The driver end of a robot joint actuator needs a lid that also cools the board. z = 0 is the lid's outer face.

- Housing: 53 mm outside, rear end at z 5, bore 51 mm. Inside, four ledges at z 5.7 have M2 threads on a 23.5 mm radius at 48, 136, 226 and 316°.
- Board: 48.6 mm across, with notches 10.6 mm wide, in to radius 20.6 mm, at 52° and every 90° on, with the board's outer corners beside them rounded to 1 mm; rear face at z 4.5. Parts on it reach down to z 2.5.
- Hot area of the board: 8 × 13 mm, centred at x -9, y -3.5. A soft pad 1.5 mm thick, squeezed by 0.4 mm, carries its heat.
- Power plug 10.2 mm wide at 90°, from about z 5.6. Board tabs 8.1 mm wide at 180° and 9.35 mm at 270°, from z 4.5.
- A light cable guard uses four M2.5 threads on a 47 mm circle, at 58° and every 90° on, with screws 4 mm deep.
- It must fit one way only. Air up to 50 °C. 3,000 a year.

Heat and four threads call for metal, and at 3,000 a year a turned disc of 6061, hollowed on the mill, is the plain way. It is anodised black.

The floor is 1.2 mm thick, which leaves 1.3 mm under the tallest parts. Four rounded lugs stay at full height. Each holds one M2 screw hole and one M2.5 thread, and rests on a ledge at z 5.7. The rim stops at z 4.9, so the lugs seat and the seam doesn't. The threads run through 5.7 mm of lug.

For the board's heat a platform rises from the floor. The pad lies at z 3.4 in a pocket 0.3 mm deep, which keeps it in place and leaves 1.1 mm up to the board.

The rim is cut away at 90, 180 and 270° for plug and tabs. The screw hole at 48° stands 2° out of step with the others, so the lid goes on one way. Heads lie 0.1 mm under the outer face.

The part in FreeCAD (millimetres):

```python
"""Rear cover."""

import math
import FreeCAD as App
import Part
from FreeCAD import Vector

BODY_D = 53
REAR_SEAM = 5
RIM_BREAK = 0.5
LEAD_IN = 0.3
EDGE = 0.15
HOUSING_PLAY = 0.1
M2_CLEAR = 2.2
M25 = 2.5
COVER_SEAT_D = 4.6  # the heads lie under the rear mounting face
THREAD_MOUTH_D = 2.8
LAP_BORE = 51  # 1 mm of wall over the spigots leaves metal round the mounting threads
LEDGE_Z = 5.7
SLOT_W = 10.4
POWER_ANGLE = 90
SIGNAL_PORTS = ((180, 3), (270, 4))  # angle and ways of the serial and the CAN socket
PORT_GAP = 0.8  # room at each side of a socket
COVER_FLOOR, COVER_ROOM_R, SEAM_GAP = 1.2, 24.7, 0.1
REAR_R, REAR_MOUNT_ANGLE, COVER_SCREW_ANGLE = 47 / 2, 58, 46
COVER_KEY = 2  # one screw stands out of step, so that the cover goes on one way only
LUG_R, LUG_W, LUG_CORNER, COVER_CORNER = 21, 9.8, 2.4, 2.2
PAD_AT, PAD_W, PAD_L, PAD_CORNER, PAD_T, PAD_Z = (-9, -3.5), 8, 13, 2.2, 1.5, 3.4  # the pad is squeezed by 0.4
PAD_PLAY, PLATFORM_RIM, PLATFORM_TOP = 0.1, 0.9, 3.7
BOARD_T = 1.2
BOARD_Z = LEDGE_Z - BOARD_T
SIGNAL_PITCH = 1.25
TAB_GAP = 0.2
UP = Vector(0, 0, 1)


def polar(radius, angle):
    return radius * math.cos(math.radians(angle)), radius * math.sin(math.radians(angle))


def circle_of(radius, count, start=0):
    return [polar(radius, start + 360 * k / count) for k in range(count)]


def broken(corners):
    """The (r, z) points of a turned outline; a corner given as (r, z, c) is chamfered by c."""
    points = []
    for k, (r, z, *chamfered) in enumerate(corners):
        if not chamfered:
            points.append((r, z))
            continue
        for other in (corners[k - 1], corners[(k + 1) % len(corners)]):
            share = chamfered[0] / math.dist((r, z), other[:2])
            points.append((r + (other[0] - r) * share, z + (other[1] - z) * share))
    return points


def turned(outline):
    """A turned piece, from its half section revolved about z."""
    points = [Vector(r, 0, z) for r, z in outline]
    return Part.Face(Part.makePolygon(points + points[:1])).revolve(Vector(0, 0, 0), UP, 360)


COVER_SCREWS = [polar(REAR_R, COVER_SCREW_ANGLE + COVER_KEY), *circle_of(REAR_R, 4, COVER_SCREW_ANGLE)[1:]]


def signal_width(ways):
    return SIGNAL_PITCH * ways + 3.25


PORTS = [(POWER_ANGLE, SLOT_W, REAR_SEAM - SEAM_GAP), *[(a, signal_width(ways) + 2 * PORT_GAP, BOARD_Z - TAB_GAP) for a, ways in SIGNAL_PORTS]]
LAP_D = LAP_BORE - HOUSING_PLAY
COVER_OUTLINE = broken([
    (0, 0), (BODY_D / 2, 0, RIM_BREAK), (BODY_D / 2, REAR_SEAM - SEAM_GAP, EDGE), (LAP_D / 2, REAR_SEAM - SEAM_GAP),
    (LAP_D / 2, LEDGE_Z, LEAD_IN), (0, LEDGE_Z)])
REAR_MOUNTS = circle_of(REAR_R, 4, REAR_MOUNT_ANGLE)


def cover_room():
    """A disc that clears the cover's four lugs, with rounded corners beside them."""
    # centres of a lug's corner and of the rounding that touches both it and the wall, for a lug on +x
    lug = Vector(LUG_R + LUG_CORNER, LUG_W / 2 - LUG_CORNER, 0)
    reach, inner = LUG_CORNER + COVER_CORNER, COVER_ROOM_R - COVER_CORNER
    swing = math.acos((inner**2 + lug.Length**2 - reach**2) / (2 * inner * lug.Length))
    rounding = Vector(*polar(inner, math.degrees(math.atan2(lug.y, lug.x) + swing)), 0)
    outward = rounding * (1 / inner)
    across = (rounding - lug) * (1 / reach)

    half = [
        lug + Vector(-LUG_CORNER, 0, 0),
        lug + (across + Vector(-1, 0, 0)).normalize() * LUG_CORNER,
        lug + across * LUG_CORNER,
        rounding + (outward - across).normalize() * COVER_CORNER,
        outward * COVER_ROOM_R,
    ]
    side = [Vector(p.x, -p.y, 0) for p in reversed(half)] + half
    wall = Vector(*polar(COVER_ROOM_R, 45), 0)
    following = App.Rotation(UP, 90).multVec(side[0])

    edges = []
    for k in range(4):
        turn = App.Rotation(UP, (REAR_MOUNT_ANGLE + COVER_SCREW_ANGLE) / 2 + 90 * k)
        p = [turn.multVec(v) for v in side + [wall, following]]
        edges += [
            Part.Arc(p[0], p[1], p[2]).toShape(),
            Part.Arc(p[2], p[3], p[4]).toShape(),
            Part.LineSegment(p[4], p[5]).toShape(),
            Part.Arc(p[5], p[6], p[7]).toShape(),
            Part.Arc(p[7], p[8], p[9]).toShape(),
            Part.Arc(p[9], p[10], p[11]).toShape(),
        ]
    return Part.Face(Part.Wire(edges))


def pad_block(more, z, height):
    width, length = PAD_W + 2 * more, PAD_L + 2 * more
    block = Part.makeBox(width, length, height, Vector(PAD_AT[0] - width / 2, PAD_AT[1] - length / 2, z))
    upright = [e for e in block.Edges if abs(e.Vertexes[0].Z - e.Vertexes[1].Z) > height / 2]
    return block.makeFillet(PAD_CORNER + more, upright)


def countersunk(x, y, radius, mouth):
    """A through hole with a 90 degree countersink in the rear face."""
    hole = Part.makeCylinder(radius, 2 * LEDGE_Z, Vector(x, y, 0))
    return hole.fuse(Part.makeCone(mouth, radius, mouth - radius, Vector(x, y, 0)))


cover = turned(COVER_OUTLINE)
room = cover_room().translated(Vector(0, 0, COVER_FLOOR)).extrude(Vector(0, 0, LEDGE_Z))
cover = cover.cut(room)
cover = cover.fuse(pad_block(PLATFORM_RIM, 0, PLATFORM_TOP)).removeSplitter()  # takes the heat of the board's ground plane
cover = cover.cut(pad_block(PAD_PLAY, PAD_Z, PAD_T))
for x, y in COVER_SCREWS:
    cover = cover.cut(countersunk(x, y, M2_CLEAR / 2, COVER_SEAT_D / 2))
for angle, width, bottom in PORTS:  # let the power plug and the board's tabs past the spigot
    port = Part.makeBox(width, width, LEDGE_Z, Vector(BODY_D / 2 - width / 2, -width / 2, bottom))
    cover = cover.cut(port.rotated(Vector(0, 0, 0), UP, angle))
for x, y in REAR_MOUNTS:
    cover = cover.cut(countersunk(x, y, M25 / 2, THREAD_MOUTH_D / 2))

result = cover.removeSplitter()
Part.show(result)
```
